We need a lid that turns a toy ant's chassis into a closed unit, able to run before its skin is fitted. It must keep the motor from rattling and hold the loose pieces down in a fall.

From the ground at mid-length, x rearward, z up, in mm:
- chassis floor top z 9.4, with 2 mm holes at (−16.8, ±5.7) and (22.3, 0) for 1.7 × 6 tapping screws, and 1.2 posts at (−21.2, ±6.6), up to z 12
- rubber leg strips on the floor, top z 10.6, to be pressed down
- skin lugs 1.2 thick, z 9.5 to 10.7, entering above the floor's edge
- motor 6 across, x −21.2 to −6.2, axis z 13.2; its weight sweeps radius 3.2, x −25.7 to −23.1
- rubber pad 4 × 2, stuck to the lid's ceiling above the motor at x −16.5, to be squeezed 0.4
- switch top z 12.9 at x −2.3, its pins to z 16.1
- cell top z 18.4 at x 9.3; contacts to z 19.4
- nut top z 12.8 at x 18.3; the M2 battery door screw comes up through it, its tip to z 13, and must stay free

Yearly need: 200,000.

The cover is a flat deck with an arched hood, injection moulded in ABS with 1.1 mm walls. The hood leans in 3° so that it leaves the tool.

The deck's underside is at z 10.8. That leaves a 1.4 mm slot for the 1.2 mm lugs, and clears the rubber by 0.2 mm. Fourteen round pips reach down and bite 0.25 mm into the strips. The three screw bosses stand on the chassis floor, so tightening can't crush the rubber; their 1.35 mm pilots take the tapping screws. Holes of 1.4 mm find the guide posts.

Over the motor the ceiling is at 17.8, which is the can's top at 16.2 plus the 2 mm pad less its 0.4 mm squeeze. Two saddles stay 0.2 mm off the can and catch it in a knock.

Small ribs stop 0.2 mm above switch, nut and cell: they keep without clamping. Over the contacts the ceiling is at 19.6, again 0.2 mm clear.

CAD program (build123d, mm):

```python
"""Inner cover."""

import math
from build123d import *

WALL = 1.2
RIB_DRAFT = 0.6
LEAD_IN = 0.3
SLIP = 0.1  # the play, a side, of pieces that are set into each other
GAP = 0.2  # under a hook or keeper that must not clamp
STRIP_T = 1.2
GUIDE_POST = (-21.2, 6.6)  # through the strip and into the inner cover
GUIDE_HOLE_D = 1.4
FLOOR_Z = 9.4  # its upper face, on which everything stands
FLOOR_UNDER = FLOOR_Z - WALL
RIB_T = 1
MOTOR_D = 6
MOTOR_L = 15
MOTOR_X, MOTOR_Z = -21.2, 13.2  # the middle of the can's front face
SADDLES_X = (-19.5, -9)
UPPER_SADDLE_END = 14.2
PAD_T = 2
PAD_SQUEEZE = 0.4
PAD_Z = MOTOR_Z + MOTOR_D / 2 + PAD_T - PAD_SQUEEZE  # the ceiling that it sticks to
SWITCH_X = -2.3
SWITCH_H = 3.5
CELL_D = 11.6
CELL_X, CELL_Z = 9.3, 12.6
CELL_STOP_Z, CELL_STOP_L = CELL_Z + CELL_D / 2 + GAP, 4  # a rib in the cover
ROOF_Z = CELL_STOP_Z + 1  # the cover's ceiling, which keeps the contacts down
COVER_WALL, DECK_CORNER = 1.1, 0.5
DECK_Z = FLOOR_Z + STRIP_T + GAP  # its underside
PIPS = ((-21.2, 8.4), (-16.4, 8.4), (-13.8, 6.4), (-1.4, 9.3), (3.1, 9.3), (8.1, 9.3), (12.6, 9.3))
PIP_R, PIP_BITE = 0.5, 0.25
DECK_OUTLINE = ((-27.85, 0), (-27.85, 5.2), (-23, 9.1), (-13.8, 9.1), (-12.6, 5.6), (-9.5, 5.6), (-6, 7.1), (-2, 10.1), (13.4, 10.1), (16.3, 9), (22, 5.3), (24.3, 1.6), (24.4, 0))
HOOD_DRAFT = 3
HOOD_ROOM = (  # x, half width, ceiling, radius
    (-26.55, 3.9, 17.1, 3.4), (-20.5, 3.9, PAD_Z, 1.4), (-14, 3.9, PAD_Z, 1.4), (-11, 3.9, PAD_Z, 3.4), (-8, 4.6, PAD_Z, 3.4),
    (-3.6, 6.7, PAD_Z, 2), (3, 7.6, ROOF_Z, 1.2), (15.2, 7.6, ROOF_Z, 1.2), (20.7, 4, 14.6, 1.2),
)
SWITCH_RIB_Y, SWITCH_RIB_L = 3.65, 2.4
KEEPER_Y = 1.7  # two fingers keep the nut in its pocket, and leave the screw's tip free
DOOR_T = 1.2
SCREW_D = 1.7
PILOT_D = 1.35
PILOT_L = 5.5
BOSS_D = 3.5
BODY_SCREWS = ((-16.8, -5.7), (-16.8, 5.7), (22.3, 0))
DOOR_SCREW_X = 18.3
DOOR_SCREW_L = 6
DOOR_SCREW_PITCH = 0.4
NUT_H = 1.6
NUT_Z = FLOOR_UNDER - DOOR_T + DOOR_SCREW_L - DOOR_SCREW_PITCH / 2 - NUT_H  # its seat
BOTTOM = (Align.CENTER, Align.CENTER, Align.MIN)


def plan(half_outline, corner, grow=0):
    """A symmetric outline with round corners, from its right half."""
    with BuildSketch() as outline:
        Polygon(*[(x, -y) for x, y in half_outline], *half_outline[-2:0:-1], align=None)
        fillet([v for v in outline.vertices() if abs(v.Y) > 1e-6], corner)
        if grow:
            offset(amount=grow)
    return outline.sketch


def rib(at, size, root, tip):
    """A drafted rib from height root to height tip, where it has the given size."""
    with BuildPart() as block:
        with BuildSketch(Plane.XY.offset(root)):
            with Locations(at):
                Rectangle(*[s + 2 * abs(tip - root) * math.tan(math.radians(RIB_DRAFT)) for s in size])
        extrude(amount=abs(tip - root), dir=(0, 0, tip - root), taper=RIB_DRAFT)
    return block.part


def motor_room(play=0):
    """The room for the motor's can in the saddles."""
    with BuildPart() as room:
        with BuildSketch(Plane.YZ.offset(MOTOR_X)):
            with Locations((0, MOTOR_Z)):
                Circle(MOTOR_D / 2 + play)
        extrude(amount=MOTOR_L - RIB_T)
    return room.part


def both_sides(*places):
    return [(x, side * y) for x, y in places for side in (1, -1)]


def hood(grow, foot):
    """The arched hood over weight, motor, switch and cell: its room, or its outside when grown by the wall."""
    lean = math.tan(math.radians(HOOD_DRAFT))
    with BuildPart() as arch:
        for k, (x, half, ceiling, radius) in enumerate(HOOD_ROOM):
            way = {0: -1, len(HOOD_ROOM) - 1: 1}.get(k, 0)  # the end walls lean in too
            plane = Plane((x + way * grow, 0, DECK_Z), x_dir=(0, 1, 0), z_dir=Vector(1, 0, 0).rotate(Axis.Y, -way * HOOD_DRAFT))
            low, high = foot - DECK_Z, ceiling + grow - DECK_Z
            with BuildSketch(plane) as section:
                Polygon((-half - grow + low * lean, low), (half + grow - low * lean, low), (half + grow - high * lean, high), (-half - grow + high * lean, high), align=None)
                fillet(section.vertices().group_by(Axis.Y)[-1], radius + grow)
        loft(ruled=True)
    return arch.part


with BuildPart() as ribs:  # two saddles catch the motor in a knock, fingers keep the switch and the nut down, and a rib stops the cell
    for x in SADDLES_X:
        add(rib((x, 0), (RIB_T, 2 * MOTOR_D), ROOF_Z, UPPER_SADDLE_END))
    add(motor_room(GAP), mode=Mode.SUBTRACT)
    for place in both_sides((SWITCH_X, SWITCH_RIB_Y)):
        add(rib(place, (SWITCH_RIB_L, RIB_T), ROOF_Z, FLOOR_Z + SWITCH_H + GAP))
    for place in both_sides((DOOR_SCREW_X, KEEPER_Y)):
        add(rib(place, (RIB_T, RIB_T), ROOF_Z, NUT_Z + NUT_H + GAP))
    add(rib((CELL_X, 0), (CELL_STOP_L, RIB_T), ROOF_Z + COVER_WALL, CELL_STOP_Z))
    add(hood(COVER_WALL / 2, DECK_Z), mode=Mode.INTERSECT)
with BuildPart() as cover:
    with BuildSketch(Plane.XY.offset(DECK_Z)):
        add(plan(DECK_OUTLINE, DECK_CORNER))
        with Locations(both_sides(GUIDE_POST)):
            Circle(GUIDE_HOLE_D / 2, mode=Mode.SUBTRACT)
    extrude(amount=COVER_WALL)
    add(hood(COVER_WALL, DECK_Z + COVER_WALL / 2))
    with BuildSketch(Plane.XY.offset(DECK_Z)) as bosses:
        with Locations(*BODY_SCREWS):
            Circle(BOSS_D / 2)
    extrude(amount=FLOOR_Z + PILOT_L - DECK_Z, taper=RIB_DRAFT)
    extrude(bosses.sketch, amount=FLOOR_Z - DECK_Z)
    with Locations([(x, y, FLOOR_Z + STRIP_T - PIP_BITE + PIP_R) for x, y in both_sides(*PIPS)]):
        Sphere(PIP_R)
    add(hood(0, DECK_Z - 0.5), mode=Mode.SUBTRACT)
    add(ribs.part)
    with Locations([(x, y, FLOOR_Z) for x, y in BODY_SCREWS]):
        Cylinder(PILOT_D / 2, PILOT_L, align=BOTTOM, mode=Mode.SUBTRACT)
        Cone(SCREW_D / 2 + SLIP / 2, PILOT_D / 2, LEAD_IN, align=BOTTOM, mode=Mode.SUBTRACT)

result = cover.part
```
